This housing section of an unearthed 1200 W cabinet heater (20,000 a year) sends about 70 m³/h from the fan up through a 92 x 84 mm fin pack, plus a little past a thermal cut-out, in air near 110 °C. Heights count from the base's top edge, which has a lip 123.8 mm square and 2 mm high, and two tabs with 3.2 mm holes, 48 mm either side of the fan's axis and 67.5 mm behind it; the fan's top lies at 14 mm with 4.5 mm holes on a 105 mm square, the pack's 99 x 89 mm frame stands at 22 mm, with a 79 mm wide hood that juts 10.5 mm from its front, its underside at 24.5 mm, and the grille's screw seats lie at 43.5 mm on the same square, its 123.1 mm square recess at 48.5 mm. The fan's leads rise 43.5 mm left and 55 mm in front; through the front wall pass the fan's leads and the heater's, the latter already attached, at the centre above 26.5 mm, and the cut-out's 13 mm nose, 41.5 mm right at 33 mm, floating 0.7 mm.

The duct has to join base, fan, pack and grille, and leave the air no easy way round the fins. I mould it in PA6-GF30 V0, which needs no earth and stands air at 110 °C.

A 2 mm deck crosses it at 22 mm, with a 92.1 x 84 mm window under the pack. Without the deck, 1 - (99.2 x 89.4 + 78.6 x 10.5) / 120.4² = 33 % of the bay, all that the pack's frame and hood leave free, would be open bypass. An 8 x 10 mm opening below and just behind the cut-out's nose bleeds air past it, and a 7 mm hole passes the fan's leads. A 2 mm high rim locates the pack's frame.

Four bosses run down to the fan and up to the grille's seats. Their 2.8 mm pilot holes take tapping screws without inserts. Two smaller bosses behind the rear wall meet the base's tabs.

Both notches in the front wall open upward. The heater therefore drops in with its leads on, and the mould needs no slide.

CAD program (FreeCAD, mm):

```python
"""Duct. Z = 0 lies 44.5 mm below the base's top edge; x runs right and y to the rear from the fan's axis."""

import FreeCAD as App
import Part
from FreeCAD import Vector
from math import asin, degrees, radians, sqrt, tan

WALL, DRAFT, BLEND, PLAY = 2, 0.6, 0.5, 0.15
LEAN = tan(radians(DRAFT))
BODY, CORNER_R, SEAM_CHAMFER, LIP_T, LIP_H = 126, 1.5, 0.3, 0.9, 2
HALF, ROOM = BODY / 2, BODY - 2 * WALL
Z_BASE = 16.5
Z_DUCT = 44.5
Z_GRILLE = 93
DUCT_MOUTH = ROOM - 2 * LEAN * (Z_GRILLE - Z_DUCT)
PILOT = 2.8
BOSS_D = 7.5
Z_WELL = 88
Z_PILOT = 72
TIE_AT = (48, 67.5)
TIE_D = 6.5
TIE_H = 12.5
RIB = 1.5
FAN_H = 38
FAN_HOLES = 105
FAN_LEAD, FAN_LEAD_HOLE, STAND_OFF = (-43.5, -55), 7, 2
Z_FAN = Z_BASE + WALL + STAND_OFF
TUBES = 4
TUBE_W = 6
CHIPS = 3
CHIP_L = 28
FIN_H = 8
PLATE_T = 0.5
BOND = 0.1
BLEED_AT = (43.5, -53.5)
BLEED = (8, 10)
Z_PACK = 81
CARRIER_W = 99.2
CARRIER_L = 89.4
CARRIER_H = 14.5
PACK_L = CHIPS * CHIP_L
TUBE_PITCH = TUBE_W + 2 * FIN_H + PLATE_T + 4 * BOND
PACK_W = TUBES * TUBE_PITCH + PLATE_T
Z_DECK = Z_PACK - CARRIER_H
WIRE_SLOT, Z_WIRE_SLOT = 5, 71
SMALL_PILOT = 2.3
LIMITER_AT = (41.5, 77.5)
NOSE_D = 13
FLOAT = 0.7

UP = Vector(0, 0, 1)


def outline(width, depth, radius, z, at=(0, 0)):
    """A rounded rectangle around a point, as a wire."""
    x, y = width / 2 - radius, depth / 2 - radius
    centres = [Vector(at[0] + i * x, at[1] + j * y, z) for i, j in ((1, 1), (-1, 1), (-1, -1), (1, -1))]
    arcs = [Part.makeCircle(radius, c, UP, 90 * i, 90 * i + 90) for i, c in enumerate(centres)]
    edges = []
    for i, arc in enumerate(arcs):
        following = arcs[(i + 1) % 4]
        edges += [arc, Part.makeLine(arc.valueAt(arc.LastParameter), following.valueAt(following.FirstParameter))]
    return Part.Wire(edges)


def plate(width, depth, radius, start, end, at=(0, 0)):
    return Part.Face(outline(width, depth, radius, start, at)).extrude(Vector(0, 0, end - start))


def level_edges(shape, z):
    return [e for e in shape.Edges if abs(e.CenterOfMass.z - z) < 1e-3]


def drafted(size, radius, start, end, blend=0):
    """A rounded square that narrows from start to end; blend rounds its far edges."""
    inset = LEAN * abs(end - start)
    solid = Part.makeLoft([
        outline(size, size, radius, start),
        outline(size - 2 * inset, size - 2 * inset, radius - inset, end),
    ], True, True)
    return solid.makeFillet(blend, level_edges(solid, end)) if blend else solid


def pins(d, start, end, places):
    """Round pins that narrow from start to end."""
    height = abs(end - start)
    direction = UP if end > start else -UP
    return [Part.makeCone(d / 2, d / 2 - LEAN * height, height, Vector(x, y, start), direction) for x, y in places]


def rim(width, depth, wall, z):
    outer = plate(width + 2 * wall, depth + 2 * wall, wall, z, z + LIP_H)
    return outer.cut(Part.makeBox(width, depth, LIP_H, Vector(-width / 2, -depth / 2, z)))


def tie(x, y):
    """A post with a web to the wall, both narrowing upwards, with conical corners between them."""
    radius, half, inset = TIE_D / 2, WALL / 2, LEAN * TIE_H
    reach = sqrt(radius**2 - half**2)
    gap = degrees(asin(half / radius))
    centre = Vector(x, y, Z_DUCT)
    post = Part.makeCone(radius, radius - inset, TIE_H, centre, UP, 360 - 2 * gap)
    post.rotate(centre, UP, gap - 90)
    # The part of the post between its centre and the web
    corner = centre + Vector(half, -reach, 0)
    wedge = Part.Face(Part.makePolygon([centre, centre + Vector(0, -reach, 0), corner, centre]))
    wedge = wedge.extrude(Vector(0, 0, TIE_H)).cut(Part.makeCone(0, 2 * inset, 2 * TIE_H, corner))
    # The web starts inside the wall
    root = HALF - 0.5
    web = Part.Face(Part.makePolygon([
        Vector(x - half, root, Z_DUCT),
        Vector(x + half, root, Z_DUCT),
        Vector(x + half - inset, root, Z_DUCT + TIE_H),
        Vector(x - half + inset, root, Z_DUCT + TIE_H),
        Vector(x - half, root, Z_DUCT),
    ])).extrude(Vector(0, y - reach - root, 0))
    return post.multiFuse([wedge, wedge.mirror(centre, Vector(1, 0, 0)), web]).removeSplitter()


def notch(x, width, low):
    """A notch in the front wall, open at the top, with a rounded bottom."""
    depth = 4
    solid = Part.Face(Part.makePolygon([
        Vector(x - width / 2, -HALF, low),
        Vector(x + width / 2, -HALF, low),
        Vector(x + width / 2 + 0.5, -HALF, low + 30),
        Vector(x - width / 2 - 0.5, -HALF, low + 30),
        Vector(x - width / 2, -HALF, low),
    ])).extrude(Vector(0, depth, 0))
    corners = [e for e in level_edges(solid, low) if abs(e.CenterOfMass.y + HALF - depth / 2) < 1e-3]
    return solid.makeFillet(width / 2 - 0.5, corners)


CORNERS = [(x * FAN_HOLES / 2, y * FAN_HOLES / 2) for y in (-1, 1) for x in (-1, 1)]
TIES = [(side * TIE_AT[0], TIE_AT[1]) for side in (-1, 1)]

duct = drafted(BODY, CORNER_R + 0.5, Z_DUCT, Z_GRILLE)
duct = duct.makeChamfer(SEAM_CHAMFER, level_edges(duct, Z_GRILLE))
duct = duct.cut(drafted(ROOM, 1, Z_DUCT, Z_DECK - WALL, BLEND))
lip_room = ROOM + 2 * (LIP_T + PLAY)
duct = duct.cut(plate(lip_room, lip_room, LIP_T + PLAY, Z_DUCT, Z_DUCT + LIP_H + PLAY))
duct = duct.cut(drafted(DUCT_MOUTH, 1, Z_GRILLE, Z_DECK, BLEND))
duct = duct.fuse(rim(DUCT_MOUTH, DUCT_MOUTH, LIP_T, Z_GRILLE)).removeSplitter()

# The deck sends the air through the fins; a bleed cools the limiter as long as the fan runs
duct = duct.cut([
    plate(PACK_W, PACK_L, 1, Z_DECK - WALL, Z_DECK),
    Part.makeCylinder(FAN_LEAD_HOLE / 2, WALL, Vector(*FAN_LEAD, Z_DECK - WALL)),
    plate(*BLEED, 2, Z_DECK - WALL, Z_DECK, BLEED_AT),
])
duct = duct.fuse(rim(CARRIER_W + PLAY, CARRIER_L + PLAY, RIB, Z_DECK)).removeSplitter()

for root, end, floor in ((Z_DECK, Z_WELL, Z_PILOT + 1), (Z_DECK - WALL, Z_FAN + FAN_H, Z_PILOT - 1)):
    duct = duct.multiFuse(pins(BOSS_D, root, end, CORNERS)).removeSplitter()
    duct = duct.cut(pins(PILOT, end, floor, CORNERS))

duct = duct.multiFuse([tie(x, y) for x, y in TIES]).removeSplitter()
duct = duct.cut(pins(SMALL_PILOT, Z_DUCT, Z_DUCT + TIE_H - RIB, TIES))

# Notches for the leads and the limiter
duct = duct.cut([
    notch(0, WIRE_SLOT, Z_WIRE_SLOT),
    notch(LIMITER_AT[0], NOSE_D + 2 * FLOAT, LIMITER_AT[1] - NOSE_D / 2 - FLOAT),
])

result = duct.removeSplitter()
Part.show(result)
```
